Three identical rods hold the two side frames of a bench welding positioner parallel; we build 400 machines, so 1,200 rods a year.

The frames' inner faces must stand 362 mm apart, because the tilting cradle runs between them with only 0.5 mm of play at each side. Both frames are 6 mm plate with 11 mm holes. An M10 x 25 screw comes through each hole from outside. At one rod's left end, an M10 stud that reaches 14 mm into the rod takes the screw's place.

When the table is tilted under load, the cradle pushes one frame sideways. This puts up to 1 kN of tension in the upper rod. A toothed sector swings past that rod, and at full tilt the motor's adapter plate comes within 12.6 mm of its centre line, so nothing may stand more than 12 mm from that line. Grinding dust and spatter fall on the rods.

The rod is really a length gauge: its end faces set the 362 mm between the frames, so they are turned square and to length. Everything else can stay as bought. I start from 19 mm bright S235 bar and leave its outside unmachined.

Strength doesn't set the diameter. One kilonewton on an M10 thread's stress area of 58 mm² is 17 MPa. What matters is the face around the screw hole: 19 mm bar, once chamfered, leaves a ring 3.5 mm wide outside the frame's 11 mm hole, enough to clamp squarely. At 9.5 mm radius it also stays 2.5 mm inside the room limit.

Both ends are tapped M10, 24 mm deep. The screw enters 19 mm after passing through the plate, so it can't bottom, and the shorter stud fits either end. The rods are blackened, with a 0.5 mm chamfer at each end.

CAD program (CadQuery, mm):

```python
"""Tie rod."""

import cadquery as cq

INNER_X = 181
ROD_D, ROD_SCREW = 19, 10
PITCH = {3: 0.5, 4: 0.7, 5: 0.8, 6: 1, 8: 1.25, 10: 1.5, 16: 2}


def drilled(d, depth):
    """A blind hole down from z = 0, with the point of a 140 degree drill."""
    core = d - PITCH[d]
    return (
        cq.Workplane("XZ")
        .polyline([
            (0, 0),
            (d / 2, 0),
            (d / 2, -depth),
            (core / 2, -depth),
            (core / 2, -depth - 2 * PITCH[d]),
            (0, -depth - 2 * PITCH[d] - 0.18 * core),
        ])
        .close()
        .revolve(360, (0, 0, 0), (0, 1, 0))
    )


ROD_TAP = 24

hole = drilled(ROD_SCREW, ROD_TAP).translate((0, 0, INNER_X))
rod = (
    cq.Workplane("XY")
    .cylinder(2 * INNER_X, ROD_D / 2)
    .edges("%CIRCLE")
    .chamfer(0.5)
    .cut(hole)
    .cut(hole.mirror("XY"))
)

result = rod
```
